Where a robot's cable conduit leaves one cast housing and enters the next, a hollow connection must carry the conduit's fitting about 50 mm off the wall. Each robot has two such places, so 600 pieces are needed a year. The fitting has an M36 × 1.5 male thread 14 mm long and a 46 mm shoulder. The wall has a 38 mm hole and four M4 threads on a 60 mm circle round it, with a 1 mm rubber gasket on its face. At one of the two places these threads go right through the wall. Harness plugs up to 22 mm across are drawn through, the largest first. The lines that then stay inside, one of 10 mm, eight of 6 mm and four of 4 mm, take up a circle of 29 mm. The joint must keep out coolant jets and bear the tug of a moving conduit.

Everything here is round about one axis, so the piece is turned from 6061 bar, then drilled, tapped and anodised. The 30 mm bore passes the 22 mm plugs with 8 mm to spare, but leaves only 0.5 mm round the finished harness, so it mustn't be made smaller.

With its 4 mm flange the barrel is 50 mm long, and it is 50 mm across. Round the M36 thread this leaves 7 mm of wall, and its end is wider than the fitting's 46 mm shoulder, which therefore seats fully. The thread is cut 16.5 mm deep for the fitting's 14 mm, with 4.5 mm of run-out for the tap behind it, so that the shoulder closes before the thread runs out.

A flange of 70 × 4 mm presses the gasket. Thread lock on the screws seals the threads that go through the wall. The M4 heads, 7 mm across on the 60 mm circle, clear the barrel by 1.5 mm. A spigot of 37.8 mm, 3 mm long, reaches through the gasket into the wall's hole and centres the sleeve, so a sideways tug doesn't rest on the screws alone.

CAD program (FreeCAD, mm):

```python
"""Conduit sleeve."""

import math
import FreeCAD as App
import Part
from FreeCAD import Vector

LEAD_IN = 0.5  # at the mouth of every seat and on turned edges
TAP_DRILL = {36: 34.5}
CLEARANCE = {4: 4.5}


def polar(radius, angle, at=(0, 0)):
    return at[0] + radius * math.cos(math.radians(angle)), at[1] + radius * math.sin(math.radians(angle))


def bolt_circle(count, d, start=0, at=(0, 0)):
    return [polar(d / 2, start + 360 * k / count, at) for k in range(count)]


SLEEVE_D, SLEEVE_L, SLEEVE_FLANGE, SLEEVE_BORE, SLEEVE_SPIGOT, SLEEVE_BOLTS = 50, 50, (70, 4), 30, 38, bolt_circle(4, 60, 45)

SLEEVE_THREAD = (36, 14)  # M36 x 1.5 for the conduit's fitting

spigot_r = (SLEEVE_SPIGOT - 0.2) / 2
flange_r, flange_t = SLEEVE_FLANGE[0] / 2, SLEEVE_FLANGE[1]
body_r = SLEEVE_D / 2
bore_r = SLEEVE_BORE / 2
thread_r = SLEEVE_THREAD[0] / 2
drill_r = TAP_DRILL[SLEEVE_THREAD[0]] / 2
thread_end = SLEEVE_L - SLEEVE_THREAD[1] - 2.5
bore_end = thread_end - 4.5

# (radius, level)
SLEEVE_PROFILE = [
    (spigot_r - LEAD_IN, -3),
    (spigot_r, -3 + LEAD_IN),
    (spigot_r, 0),
    (flange_r - LEAD_IN, 0),
    (flange_r, LEAD_IN),
    (flange_r, flange_t - LEAD_IN),
    (flange_r - LEAD_IN, flange_t),
    (body_r, flange_t),
    (body_r, SLEEVE_L - LEAD_IN),
    (body_r - LEAD_IN, SLEEVE_L),
    (thread_r, SLEEVE_L),
    (thread_r, thread_end),
    (drill_r, thread_end),
    (drill_r, bore_end),
    (bore_r + LEAD_IN, bore_end),
    (bore_r, bore_end - LEAD_IN),
    (bore_r, -3 + LEAD_IN),
    (bore_r + LEAD_IN, -3),
]

points = [Vector(r, 0, z) for r, z in SLEEVE_PROFILE]
face = Part.Face(Part.makePolygon(points + points[:1]))
sleeve = face.revolve(Vector(0, 0, 0), Vector(0, 0, 1), 360)

SLEEVE_HOLES = [Part.makeCylinder(CLEARANCE[4] / 2, flange_t + 2, Vector(x, y, -1)) for x, y in SLEEVE_BOLTS]
# the drills stop short of nothing but the flange, which they pass through
sleeve = sleeve.cut(SLEEVE_HOLES)

result = sleeve
Part.show(result)
```
